The forward end of a battery housing is closed by a blind cover that nothing passes through. It must keep out 3 MPa at 300 m depth, in fresh or salt water. It sits on the outer face of a flange 88.9 across with a 62 mm opening. That face has an O-ring groove from 69.5 to 76.7 in diameter and six M3 threads, 7.9 deep, on an 83.6 mm circle. Inside, a soft foam ring 22 across pushes outward on the cover with up to 40 N, and expects to meet it 2 mm inward of the flange's face. The housing is assembled by hand, and the cover must centre itself. Fifty are made a year.

Depth presses this cover onto its flange, so it is a plate in bending and the screws have little to do: they squeeze the O-ring and hold 40 N.

I turn it from 6061-T6 bar, 88.9 across and 10 thick. Taken as a plain disc supported at the O-ring, radius 36, it sees 1.24 × 3 × 36² / 10² = 48 MPa against a yield of 276. That is more than strength asks.

A pilot 61.8 across stands 2 mm into the opening with 0.1 clearance a side. It centres the cover and meets the foam where it should. Its edge is chamfered by 0.5 so that it finds the hole. The face round it stays flat and unbroken across the O-ring; the six 3.2 mm holes lie outside the seal and may be wet. Anodising covers the whole piece.

The part in build123d (millimetres):

```python
"""Battery front cap."""

from collections import namedtuple
from math import cos, radians, sin
from build123d import *

BASE = (Align.CENTER, Align.CENTER, Align.MIN)
Z = Vector(0, 0, 1)
PITCH = {2: 0.4, 2.5: 0.45, 3: 0.5, 4: 0.7, 5: 0.8, 6: 1, 10: 1.5}  # ISO 261 coarse


def polar(radius, count, start=0):
    return [(radius * cos(radians(start + 360 * k / count)), radius * sin(radians(start + 360 * k / count))) for k in range(count)]


Housing = namedtuple("Housing", "bore outside flange plug opening screw_r face_ring")
PACK = Housing(80.14, 86.5, 88.9, 79.95, 62, 41.8, 69.5)
CAP_FACE = 10
CAP_PILOT = 2
CAP_SCREWS = 6
Port = namedtuple("Port", "d seat head_r flats nut bore cup")
M10, M12 = Port(10, 15, 8.5, 13, 13, 6.5, 10), Port(12, 17, 10, 16, 15, 8, 13)
PORT_PLAY = 0.2
PORT_SEAT = 1.5
POWER_PORTS = ["plus", "minus", "pack plus", "pack minus"]
BRACKET_THREAD = 6


def outline(corners, plane=Plane.XY):
    """A sketch through corners (x, y) or (x, y, radius)."""
    with BuildSketch(plane) as sketch:
        Polygon(*[c[:2] for c in corners], align=None)
        for x, y, radius in (c for c in corners if len(c) == 3):
            fillet(sketch.vertices().sort_by_distance((x, y, 0))[0], radius)
    return sketch.sketch


def section(corners):
    return outline(corners, Plane.XZ)


def rod(radius, z0, z1, spots=((0, 0),), mode=Mode.ADD):
    with Locations(*[(x, y, min(z0, z1)) for x, y in spots]):
        Cylinder(radius, abs(z1 - z0), align=BASE, mode=mode)


def holes(d, z0, z1, spots=((0, 0),)):
    rod(d / 2, z0, z1, spots, Mode.SUBTRACT)


def bore(d, depth, starts, way, mode=Mode.SUBTRACT):
    with Locations(*[Plane(start, z_dir=way) for start in starts]):
        Cylinder(d / 2, depth, align=BASE, mode=mode)


def tapped(size, depth, starts, way):
    """Blind threads, drilled three pitches deeper."""
    bore(size, depth, starts, way)
    bore(size - PITCH[size], depth + 3 * PITCH[size], starts, way)


def cap_section(h):
    """A flat cap with a pilot that centres it in the flange."""
    pilot = h.opening / 2 - 0.1
    return [(0, -CAP_PILOT), (pilot - 0.5, -CAP_PILOT), (pilot, 0.5 - CAP_PILOT), (pilot, 0), (h.flange / 2, 0), (h.flange / 2, CAP_FACE), (0, CAP_FACE)]


def cap_screws(h):
    return polar(h.screw_r, CAP_SCREWS)


def port_size(name):
    return M12 if name in POWER_PORTS else M10


def from_astern(ports, size):
    return [(-x, z) for name, (x, z) in ports.items() if port_size(name) is size]


h = PACK
ports = None
threads = ()

with BuildPart() as part:
    revolve(section(cap_section(h)), Axis.Z)
    holes(3.2, 0, CAP_FACE, cap_screws(h))
    for size in (M10, M12) if ports else ():
        holes(size.d + PORT_PLAY, -CAP_PILOT, CAP_FACE, from_astern(ports, size))
        holes(size.seat, CAP_FACE - PORT_SEAT, CAP_FACE, from_astern(ports, size))
    if threads:
        tapped(3, BRACKET_THREAD, [(x, y, CAP_FACE) for x, y in threads], -Z)

result = part.part
```
